The forearm of a wearable controller rolls ±90° on two ball bearings, close to a sweating hand. This ring sits on the joint's axle in front of the first bearing, turns with the axle, and is what the joint's seal runs on.

Axial positions are from the housing's front face:
- Axle 12 mm in diameter.
- The bearing's inner ring begins 1.5 mm behind the face. It is 14.9 mm outside; the outer ring, which stands still, begins at 15.3 mm.
- The next link's flat face lies 1 mm in front. An end screw clamps the ring solid between that face and the inner ring.
- The housing's lip around it has a 19 mm bore, 1.5 mm long.
- Seal: a greased O-ring, 16 × 1.5 mm, in that lip. Squeeze it by 10 to 15%, and keep it from working its way out.
- 40 a year.

Two demands clash: the seal wants a large diameter, the bearing a small one. The ring is therefore stepped.

- Toward the bearing it has a 14 mm land, which touches only the inner ring. From the land's edge the face slopes back by 0.2 mm up to the lead-in, so the larger part misses the outer ring, by 0.13 mm where they are closest.
- The seal runs on a 16.4 mm track. That leaves (19 − 16.4) / 2 = 1.3 mm for a 1.5 mm cord, a squeeze of 13%.
- A 20° lead-in, 0.6 mm long, lets the ring slide into the O-ring without cutting it.
- In front, an 18.4 mm collar shuts the seal in. It stays 0.3 mm off the housing's face, so nothing rubs.

All steps are round and face one way, so the part is turned from 6061 bar and parted off. It is 2.5 mm long, with a 12.1 mm bore.

The part in FreeCAD (millimetres):

```python
"""Forearm spacer."""

import math
import FreeCAD as App
import Part
from FreeCAD import Vector

# A measured joint. z runs from the housing's face through two bearings to the magnet and the encoder board.
SHAFT = 12
LAND = 14  # over what bears on an inner ring
LIP = 1.5
GAP = 1  # between the two links

SEAL_LEAD, SEAL_SLOPE = 0.6, 20  # the spacers' lead-in, ISO 3601-2
SEAL_TRACK, TRACK_RELIEF, SEAL_COLLAR = 16.4, 0.2, (18.4, -0.3)  # the forearm spacer


def turned(profile):
    """Revolves (diameter, height) corners about the z axis."""
    points = [Vector(d / 2, 0, z) for d, z in profile]
    section = Part.Face(Part.makePolygon(points + points[:1]))
    return section.revolve(Vector(0, 0, 0), Vector(0, 0, 1), 360)


def seal_lead_in(d, end):
    return [(d - 2 * SEAL_LEAD * math.tan(math.radians(SEAL_SLOPE)), end), (d, end - SEAL_LEAD)]


def forearm_spacer_profile():
    """A land that bears on the inner ring alone, the seal's track, and a collar that keeps the seal inside the lip."""
    step, (collar, face) = LIP - TRACK_RELIEF, SEAL_COLLAR
    return [(LAND, LIP), *seal_lead_in(SEAL_TRACK, step), (SEAL_TRACK, face), (collar, face)]


nose = forearm_spacer_profile()

inside, start, end = SHAFT + 0.1, -GAP, LIP
result = turned([(inside, end), *nose, (nose[-1][0], start), (inside, start)])
Part.show(result)
```
